A toy robot kicks by loading a spring slowly and releasing it at once. Design the rotating piece that does this, once per turn, at 97 rpm in one direction: clockwise, looking at the end of the output hexagon.

The datum is the end face of the gearbox's output hexagon. The hexagon is 8 mm long, 5.0 across flats at its root and 4.83 at its end, with a hole for a 2.3 × 8 tapping screw. The gearbox wall is 8.2 below the datum.

The flap's ABS finger is centred 6.7 below the datum, in a slot at least 2.8 wide. Its tip is round, radius 0.6. The tip's centre is 11.57 from your axis when the flap is cocked and 5.09 when it rests on its own stop. The stop must take the blow, not your piece.

The finger presses with 3.5 N when cocked, and with up to 70 N if the flap is held and the motor stalls. Rated torque is 38 N·mm. We build 100,000 a year.

A slow rise and a sudden release call for a snail. I mould it in acetal, which slides on the ABS finger without grease.

The radius climbs from 4.3 to 11.0 mm over 300°, or 1.28 mm per radian. With friction of 0.2 the torque is 3.5 × (1.28 + 0.2 × 11) = 12 N·mm, a third of what the drive gives. A short dwell of 14° follows, then the edge falls away, leaning slightly back so the finger drops clear. The low radius stays 0.2 short of the resting finger, so the flap lands on its stop.

The disc is 2.4 thick, to clear the slot. That is too short to hold a hexagon straight, so a 7.5 mm hub carries the socket up to the datum. The socket is 5.1 across flats, tapered like the shaft, with a lead-in. Its 1.1 mm floor seats on the hexagon's end under the screw, which leaves 0.3 between disc and gearbox.

CAD program (build123d, mm):

```python
"""Cam. A snail that lifts the flap's finger and lets it drop; its step lies on +x.

It turns about z. The datum, the end face of the hexagon, is at z = 35.5 (HEX_END); the gearbox lies below it.
"""

import math
from build123d import *

RIB_DRAFT = math.tan(math.radians(0.7))
FIT_DRAFT = math.tan(math.radians(0.6))  # of holes, and of what fits them
CLEARANCE = 2.5
FLAP_TILT = 24.5  # cocked, top forward
END_PLAY = 0.1
HEX_AT, HEX_END = 27.5, 35.5
OUTPUT_HEX = 5
HEX_FLOOR = 1.1
SEAM = 38.5
KICK_AXIS = (-22.3, 42.5)
CAM_THICK = 2.4
CAM_SWEEP = 300
PIVOT = (-35.5, SEAM)
FLAP_SWING = 35.5
FINGER_R = 11.3
FINGER_ANGLE = 47
FINGER_NOSE = 0.6
PLAN = Plane.XY  # u = x, v = y, level = z


def step(point, length, angle):
    return point[0] + length * math.cos(math.radians(angle)), point[1] + length * math.sin(math.radians(angle))


def on_flap(u, v, tilt=FLAP_TILT):
    """A point of the flap in the robot's upright plane (rearward, up), not in the cam's axes; u behind its pivot and v above it."""
    return step(step(PIVOT, u, tilt), v, tilt + 90)


FINGER_TIP = step((0, 0), FINGER_R - FINGER_NOSE, FINGER_ANGLE)  # the centre of its round
CAM_HIGH = math.dist(KICK_AXIS, on_flap(*FINGER_TIP)) - FINGER_NOSE
CAM_LOW = math.dist(KICK_AXIS, on_flap(*FINGER_TIP, FLAP_TILT - FLAP_SWING)) - FINGER_NOSE - 0.2


def hexagon(across):
    return [step((0, 0), across / math.sqrt(3), 60 * k) for k in range(6)]


def outline(corners, inset=0.0):
    """A closed line through corners (u, v) or (u, v, radius), moved inward by inset: one size, or one for each edge."""
    points = [Vector(*c[:2]) for c in corners]
    insets = inset if isinstance(inset, list) else [inset] * len(points)
    ways = [(b - a).normalized() for a, b in zip(points, points[1:] + points[:1])]
    hand = math.copysign(1, sum(a.cross(b).Z for a, b in zip(points, points[1:] + points[:1])))
    ends = []
    for k, corner in enumerate(corners):
        before, after = ways[k - 1], ways[k]
        bend = before.cross(after).Z * hand
        point = points[k] + (after * insets[k - 1] - before * insets[k]) / bend
        if len(corner) < 3 or not corner[2]:
            ends.append([point])
            continue
        radius = max(corner[2] - math.copysign(1, bend) * min(insets[k - 1], insets[k]), 0.3)
        half = math.radians(before.get_angle(after)) / 2
        run = radius * math.tan(half)
        ends.append([point - before * run, point + (after - before).normalized() * radius * (1 / math.cos(half) - 1), point + after * run])
    edges = []
    for here, there in zip(ends, ends[1:] + ends[:1]):
        edges += [Edge.make_three_point_arc(*here)] if len(here) == 3 else []
        edges.append(Edge.make_line(here[-1], there[0]))
    return Wire(edges)


def block(plane, corners, *levels):
    """A ruled loft of one outline through (level, inset) pairs."""
    return Solid.make_loft([plane.offset(w) * outline(corners, inset) for w, inset in levels], ruled=True)


def ring(plane, at, profile):
    """A revolve of (radius, level) points about the plane's normal through at."""
    face = Face(Wire.make_polygon([plane.from_local_coords((at[0] + r, at[1], w)) for r, w in profile]))
    return Solid.revolve(face, 360, Axis(plane.from_local_coords(at), plane.z_dir))


def turned(plane, at, *levels):
    """A round solid through (level, diameter) pairs."""
    return ring(plane, at, [(0, levels[0][0]), *((d / 2, w) for w, d in levels), (0, levels[-1][0])])


def rod(plane, at, w0, w1, d):
    return turned(plane, at, (w0, d), (w1, d))


def post(plane, at, root, tip, d):
    """A boss or a cored hole, d across at its tip, with draft."""
    return turned(plane, at, (root, d + 2 * RIB_DRAFT * abs(tip - root)), (tip, d))


O = (0, 0)


def hex_draft(level):
    return FIT_DRAFT * (level - HEX_AT)


def hex_socket(mouth):
    return [block(PLAN, hexagon(OUTPUT_HEX + 0.1), (mouth - 0.01, -0.3), (mouth + 0.3, hex_draft(mouth + 0.3)), (HEX_END, hex_draft(HEX_END))), rod(PLAN, O, mouth, HEX_END + 3, CLEARANCE)]


level, dwell = HEX_AT + END_PLAY, 14
rise = [step(O, CAM_LOW + (CAM_HIGH - CAM_LOW) * k / 15, -dwell - CAM_SWEEP * (1 - k / 15)) for k in range(16)]
foot = step(O, CAM_LOW, -8)
with BuildPart() as cam:
    with BuildSketch(PLAN.offset(level)):
        with BuildLine():
            Spline(rise)
            ThreePointArc(rise[-1], step(O, CAM_HIGH, -dwell / 2), (CAM_HIGH, 0))
            Line((CAM_HIGH, 0), foot)
            ThreePointArc(foot, step(O, CAM_LOW, 20), rise[0])
        make_face()
    extrude(amount=CAM_THICK)
    add(post(PLAN, O, level + 1, HEX_END + HEX_FLOOR, 7.5))
    add(hex_socket(level), mode=Mode.SUBTRACT)

result = cam.part
```
